This part joins a robot's lid to its hinge and turns each time the lid opens. Measure from the hinge's middle, along its axis.

A fixed block, 24 wide, carries two plastic bushes of 6.04 bore. Outside them stand the lid's two ears, each 4 thick, with 6.1 holes; their outer faces are 17.3 either side of the middle. On one side a fixed guard begins at 21.5, so nothing may reach that far. The load across the hinge is about 100 N. It must not creep out sideways, yet must come out with hand tools when a lid is replaced. It lives in rain and gets no grease. We need 600 a year.

A plain 6 mm pin suits the bushes. Stainless 303 resists the rain and turns easily, and h9 bar already has the running size, so only the ends are machined.

Each end has a groove 5 mm across and 0.75 wide for an E-clip. The grooves' inner edges are 34.8 apart, over ears that measure 34.6, which leaves 0.2 of end play. A tail of 3.5 beyond each edge backs the clip and brings the length to 41.8. The end therefore stops at 20.9, 0.6 short of the guard. Chamfers of 0.5 lead it through ears and bushes.

Bending is small. With 50 N at each ear, about 6.8 from the middle of the bush's seat, the pin sees 340 N mm / 21.2 mm³ = 16 MPa. The grooves lie outside that span.

The part in CadQuery (millimetres):

```python
"""Hinge pin."""

import cadquery as cq

HINGE_W = 24
EAR_T = 4
PIVOT_D = 6
PIN_TAIL, CLIP_GROOVE = 3.5, (5, 0.75)  # for DIN 6799 5


def both_sides(half):
    """The corners of an upper half, followed by those of the lower."""
    return [*half, *[(x, -y) for x, y in half[::-1]]]


PIN_GRIP = HINGE_W + 2 * (1.3 + EAR_T) + 0.2
diameter = PIVOT_D
between = PIN_GRIP

r, grip, end, (d, width) = diameter / 2, between / 2, between / 2 + PIN_TAIL, CLIP_GROOVE

result = (
    cq.Workplane("XZ")
    .polyline(both_sides([(r, grip), (d / 2, grip), (d / 2, grip + width), (r, grip + width), (r, end - 0.5), (r - 0.5, end), (0, end)]))
    .close()
    .revolve(360, (0, 0, 0), (0, 1, 0))
)
```
